- Tells a travelling head that it is at its outer end, by blocking the light in a fixed slotted switch.
- Datum: underside of the head's hood, at the middle plane of the switch's slot.
- Fixing: two M3 threads in the hood, 8 and 15 mm behind that plane.
- Switch: slot 5 mm wide, its mouth 25 mm and its floor 35 mm below the hood. The head travels along the slot, up to 600 mm/s.
- The light must be blocked from at least 5 mm before the end of travel, where the flag's middle stands over the beam.
- No load but its own weight; flux fumes.
- 400 a year, two to a machine.

An angle of 1 mm stainless sheet is enough: a 20 mm foot under the hood and a vane hanging from it. Stainless needs no paint, which would add thickness in the slot and could chip.

The vane reaches 32 mm down. That puts it 7 mm into the slot and keeps it 3 mm off the floor. At 1 mm thick it has 2 mm of air on each side, enough for a hand-fitted bracket.

It is 12 mm wide along the travel, so its edge meets the beam 6 mm before the end. The same width gives the foot room for both screws in line.

Laser cutting makes outline and 3.4 mm holes together, and one bend with a 1 mm inside radius finishes the shape. Tumbling removes the sharp edges.

The model, in build123d:

```python
"""X home flag."""

import math
from build123d import *

UP = (0, 0, 1)
UNDER = (Align.CENTER, Align.CENTER, Align.MAX)
CLEAR = {3: 3.4, 4: 4.5, 5: 5.5, 6: 6.6, 8: 9}  # ISO 273 medium


def grid(xs, ys, z=0):
    return [(x, y, z) for x in xs for y in ys]


FLAG_HOLES = grid([0], (8, 15))
FLAG_SIZE = (12, 20, 1)
X_FLAG_DEEP = 32


def facing(spots, way):
    return [Location(Plane(spot, z_dir=way)) for spot in spots]


def holes(spots, way, d, depth):
    """Holes that open toward way."""
    with Locations(*facing(spots, way)):
        Cylinder(d / 2, depth, align=UNDER, mode=Mode.SUBTRACT)


def outline(points, mode=Mode.ADD):
    """A polygon in the open sketch, whichever way round its corners are given."""
    area = sum(a[0] * b[1] - b[0] * a[1] for a, b in zip(points, [*points[1:], points[0]]))
    Polygon(*(points if area > 0 else points[::-1]), align=None, mode=mode)


def round_off(sketch, corners, radius):
    fillet([v for v in sketch.vertices() if any(math.dist((v.X, v.Y), c) < 1e-3 for c in corners)], radius)


def folded(line, t, radius, plane):
    """The section of a sheet t thick, bent along its middle line with that inside radius."""
    points = [Vector(*p) for p in line]
    ways = [(b - a).normalized() for a, b in zip(points, points[1:])]
    turns = list(zip([ways[0], *ways], [*ways, ways[-1]]))
    shifts = [Vector(-a.Y - b.Y, a.X + b.X) * (t / 2 / (1 + a.dot(b))) for a, b in turns]
    edges = [[((p + s * side).X, (p + s * side).Y) for p, s in zip(points, shifts)] for side in (1, -1)]
    with BuildSketch(plane) as section:
        outline(edges[0] + edges[1][::-1])
        for k in range(1, len(points) - 1):
            outer = turns[k][0].cross(turns[k][1]).Z > 0
            round_off(section, [edges[not outer][k]], radius)
            round_off(section, [edges[outer][k]], radius + t)
    return section.sketch


depth = X_FLAG_DEEP

length, foot, t = FLAG_SIZE
with BuildPart() as vane:
    extrude(folded([(foot, -t / 2), (0, -t / 2), (0, -depth)], t, t, Plane.YZ), length / 2, both=True)
    holes(FLAG_HOLES, UP, CLEAR[3], t)

result = vane.part
```
